We need the front block of an air cylinder, through which the piston rod leaves. All distances run forward from the seat of the tube's end.

- Tube: bore 50.80 mm, lead-in 1.1 mm long, sealed by a stocked 47.35 x 1.78 mm O-ring. The piston stops on this block, 5.2 mm inside the tube.
- Rod: 15.86 mm, with a 22 mm hub that runs 4 mm past the stop.
- Gland: 30.11 mm body from 25.4 to 34.9 mm, then a 34.5 mm collar up to 38.1 mm. Its O-ring, 1.78 mm cord on a 27.46 mm floor, lies at 29.4 to 31.8 mm.
- Flange: 63.5 mm wide, seats at 38.1 mm and must not clamp the collar.
- Four 5/16-24 tie rods on a 46.74 mm square, 9.4 kN each.
- Port: 3/8-18 NPT in one side, 31.75 mm from the axis, at 14.3 mm.

13.8 bar, indoors; 2,000 a year.

Tube and gland must share one axis, or the rod binds. So the spigot and the gland's bore are turned in one chucking, from sawn 63.5 mm square S355 bar. Drilling, tapping and paint follow, with the seats masked.

The spigot is 50.75 mm across and 5.2 mm long, with a 48.1 mm groove floor that squeezes the O-ring by 24%. The through bore is 30.16 mm. It gives the gland 0.05 mm of play and its O-ring the same 1.35 mm of room, and the hub passes freely. A lead-in at the front of the bore keeps that ring from being cut as it enters.

The collar's recess is 35 mm wide and 3.3 mm deep, 0.1 mm more than the collar, so the flange bears on steel.

No separate air passage is needed. The port's 15.1 mm drill runs straight into the bore, and air flows along the wide gap round the rod. The tie-rod holes are 8.5 mm.

CAD program (OpenSCAD, mm):

```openscad
// Head.

$fn = 96;

INCH = 25.4;
BORE = 2 * INCH;
EDGE = 0.4;  // edge break
RIM = 0.15;  // edge break on the seal grooves
PLAY = 0.05;  // on the diameter of spigots and gland
LEAD_L = 1.1;  // length of the lead-in chamfers for the seals
LEAD_D = 1.2;  // widens a bore's mouth beyond the fitted O-ring
DRILL_POINT = 140;
RING_GROOVE_W = 2.4;
RING_ROOM = 1.35;  // squeezes the cord by 24%
BLOCK = 2.5 * INCH;
CORNER_R = 0.5;
HEAD_T = 1.5 * INCH;
SPIGOT_D = BORE - PLAY;
SPIGOT_L = 5.2;
SPIGOT_GROOVE_D = BORE - 2 * RING_ROOM;
SPIGOT_GROOVE_Z = LEAD_L + 0.3;  // wholly under the full bore
HEAD_BORE = 19 / 16 * INCH;
PORT_D = 17.055;  // major diameter at the gauge plane, which is the block's face
PORT_TAPER = 1 / 16;  // on the diameter
PORT_DRILL = 19 / 32 * INCH;  // the larger of the two usual tap drills
PORT_MOUTH = 17.5;
PORT_THREAD_L = 14.7;  // 10.4 of full thread, and the lead of a short-projection taper tap
PORT_OFFSET = 9 / 16 * INCH;  // from the tube's seat
TIE_SQUARE = 1.84 * INCH;
TIE_HOLE = 8.5;
COLLAR_SEAT_D = 35;
COLLAR_SEAT_DEPTH = 3.3;
PORT_FACE = [0, BLOCK / 2, -PORT_OFFSET];
EPS = 0.01;  // overlap of cutters and joined solids

// A solid turned about z, from [diameter, z] corners.
module revolved(points) {
    rotate_extrude()
        polygon([for (p = points) [p[0] / 2, p[1]]]);
}

// A groove with both rims broken, so that they don't nick the seal on its way in.
module seal_groove(floor_d, mouth_d, z, width) {
    under = mouth_d - 2 * RIM;
    revolved([
        [floor_d, z], [under, z],
        [mouth_d + 2 * EPS, z - RIM - EPS], [mouth_d + 2 * EPS, z + width + RIM + EPS],
        [under, z + width], [floor_d, z + width]
    ]);
}

function point_length(d) = d / 2 / tan(DRILL_POINT / 2);

// A round hole in a face towards +y, from the [diameter, z] corners of its wall.
module sunk(face, points) {
    translate(face)
        rotate([-90, 0, 0])
            revolved(concat([[0, EPS], [points[0][0], EPS]], points));
}

// A blind hole that ends in the drill's point.
module drilled(face, d, depth) {
    sunk(face, [[d, 0], [d, -depth], [0, -depth - point_length(d)]]);
}

// Block with rounded corners and broken edges, its top on z = 0.
module block(thickness) {
    difference() {
        hull()
            for (inset = [0, EDGE])
                translate([0, 0, -thickness + EDGE - inset])
                    linear_extrude(height = thickness - 2 * (EDGE - inset))
                        offset(r = CORNER_R - inset)
                            square(BLOCK - 2 * CORNER_R, center = true);

        for (x = [-1, 1], y = [-1, 1])
            translate([x * TIE_SQUARE / 2, y * TIE_SQUARE / 2, 0])
                revolved([
                    [0, -thickness - EPS],
                    [TIE_HOLE + 2 * (EDGE + EPS), -thickness - EPS],
                    [TIE_HOLE, -thickness + EDGE],
                    [TIE_HOLE, -EDGE],
                    [TIE_HOLE + 2 * (EDGE + EPS), EPS],
                    [0, EPS]
                ]);
    }
}

module spigot() {
    difference() {
        revolved([
            [0, -EPS], [SPIGOT_D, -EPS], [SPIGOT_D, SPIGOT_L - EDGE],
            [SPIGOT_D - 2 * EDGE, SPIGOT_L], [0, SPIGOT_L]
        ]);
        seal_groove(SPIGOT_GROOVE_D, SPIGOT_D, SPIGOT_GROOVE_Z, RING_GROOVE_W);
    }
}

module port() {
    taper = [for (depth = [(PORT_MOUTH - PORT_D) / 2, PORT_THREAD_L])
        [PORT_D - PORT_TAPER * depth, -depth]];
    sunk(PORT_FACE, concat([[PORT_MOUTH, 0]], taper, [[0, -PORT_THREAD_L]]));
}

// Block, spigot, tie-rod holes and port. The tube seats on z = 0, forward is -z, and the port faces +y.
module end_block(thickness) {
    difference() {
        union() {
            block(thickness);
            spigot();
        }
        port();
    }
}

module bore() {
    seat = COLLAR_SEAT_DEPTH - HEAD_T;
    revolved([
        [0, -HEAD_T - EPS], [COLLAR_SEAT_D + 2 * (EDGE + EPS), -HEAD_T - EPS],
        [COLLAR_SEAT_D, -HEAD_T + EDGE], [COLLAR_SEAT_D, seat],
        [HEAD_BORE + LEAD_D, seat], [HEAD_BORE, seat + LEAD_L],
        [HEAD_BORE, SPIGOT_L - EDGE], [HEAD_BORE + 2 * (EDGE + EPS), SPIGOT_L + EPS],
        [0, SPIGOT_L + EPS]
    ]);
}

difference() {
    end_block(HEAD_T);
    bore();
    drilled(PORT_FACE, PORT_DRILL, BLOCK / 2);
}
```
